On a light vehicle's front suspension, a kingpin carries the wheel's spindle. A fork on top of the kingpin joins it to the upper arm.

- Datum: the kingpin's upper shoulder, 19 mm across. Above it stands an M12 stud, 21 mm long, for a lock nut 14.4 high and 21 across its corners.
- The arm ends in an eye 35 mm in diameter and 50 wide, with its axis fore and aft. The rubber bush inside has a steel sleeve 54 long, which must be clamped by an M10 bolt.
- The arm comes from inboard. The eye's place is free; the arm is made to suit.
- The spindle's 40 mm square barrel turns 3.6 mm below the shoulder.
- Load at the eye: 2.5 kN, in any direction across its axis. It also bends the stud.
- Mud, water, salt.
- Two per vehicle, 4,000 a year.

How high the eye sits matters, since its sideways load bends the stud. Above the nut and the stud's end it could not be lower than 21 + 17.5 = 38.5 mm over the shoulder. Beside the nut it can sit at 18 mm, less than half the lever for that load. So the ears reach inboard, with the pivot 34 mm from the kingpin's axis. The eye clears the nut's corners by 6 mm, and the base stops at 16 mm to let it in.

An upright load bends the stud too, from 34 mm away. In the worst direction the lever is √(34² + 18²) = 38.5 mm, no shorter than above the nut, and 2.5 kN gives 96 N·m. A stud of S355 is too weak for that. The base starts to gape when the force on its seat, a ring 19 mm across with a 12.3 mm hole, is 3.37 mm off centre. With 2.2 kN of uplift, the nut must therefore clamp with 96 / 3.37 + 2.2 = 31 kN, but an M12 stud of S355 yields at 84.3 x 355 = 30 kN. The kingpin is still drawn in S355. Before this is made, its designer must change it to S690QL, which yields at 84.3 x 690 = 58 kN and can still be welded to the lower fork. The lock nut is of class 8 and is tightened to 90 N·m above its own drag. That clamps with about 90 / (0.2 x 12) = 38 kN, a fifth more than needed, since so short a joint loses some clamp as it settles.

It is 6 mm S355 plate, laser-cut, bent to a U with 54 mm between the ears, and zinc-plated. The 12.3 mm stud hole is drilled after bending. A small notch frees each ear's lower part from the bend.

The ear is narrowest above that notch, just under 22 mm high. Half of 2.5 kN, 18 mm away, gives 1,250 x 18 / 475 = 47 MPa. The base works much harder. Beside the shoulder its 35 x 6 mm section is bent to 1,250 x 20.5 / 210 = 122 MPa and twisted to 1,250 x 38.5 / 375 = 128 MPa of shear, together about 250 MPa. S355 yields at 355 MPa, so the base holds. The bolt holes are 10.3 mm.

The model, in CadQuery:

```python
"""Upper clevis. Its ears reach inboard, along x, so that the arm's eye lies low beside the kingpin's nut."""

import cadquery as cq

PLATE = 6
GAP = 54
UPPER_IN, UPPER_H, UPPER_EAR, UPPER_BASE = 34, 18, 12, (-19, 16)  # the upper clevis: its pivot from the kingpin's shoulder, its ears' radius and its base's edges
FORK_R = 8
PIVOT_HOLE = 10.3
CLEVIS_HOLE = 12.3

(back, front), tip, low, top, bend = UPPER_BASE, UPPER_IN + UPPER_EAR, UPPER_H - UPPER_EAR, UPPER_H + UPPER_EAR, FORK_R + PLATE

# the bent base, a channel along x
channel = (
    cq.Workplane("XY", origin=(back, 0, 0))
    .box(front - back, GAP + 2 * PLATE, bend + 2, centered=(False, True, False))
    .edges("|X and <Z")
    .fillet(FORK_R + PLATE)
)
inside = (
    cq.Workplane("XY", origin=(back, 0, PLATE))
    .box(front - back, GAP, bend + 2 - PLATE, centered=(False, True, False))
    .edges("|X and <Z")
    .fillet(FORK_R)
)
channel = channel.cut(inside)

# an ear, with a round relief where the bend ends
ear = (
    cq.Workplane("XZ", origin=(0, GAP / 2 + PLATE, 0))
    .moveTo(back, bend)
    .lineTo(front, bend)
    .threePointArc((front + PLATE / 2, bend + PLATE / 2), (front + PLATE, bend))
    .lineTo(front + PLATE, low)
    .lineTo(tip, low)
    .lineTo(tip, top)
    .lineTo(front, top + 10)
    .lineTo(back, top)
    .close()
    .extrude(PLATE)
)
for x, z, r in (
    (front + PLATE, low, 4),
    (tip, low, UPPER_EAR),
    (tip, top, UPPER_EAR),
    (front, top + 10, 20),
    (back, top, 6),
):
    corner = cq.selectors.NearestToPointSelector((x, GAP / 2 + PLATE / 2, z))
    ear = ear.edges("|Y").edges(corner).fillet(r)

pivot = cq.Workplane("XZ").center(UPPER_IN, UPPER_H).circle(PIVOT_HOLE / 2).extrude(GAP, both=True)
kingpin = cq.Workplane("XY").circle(CLEVIS_HOLE / 2).extrude(PLATE)

result = channel.union(ear).union(ear.mirror("XZ")).cut(pivot).cut(kingpin)
```
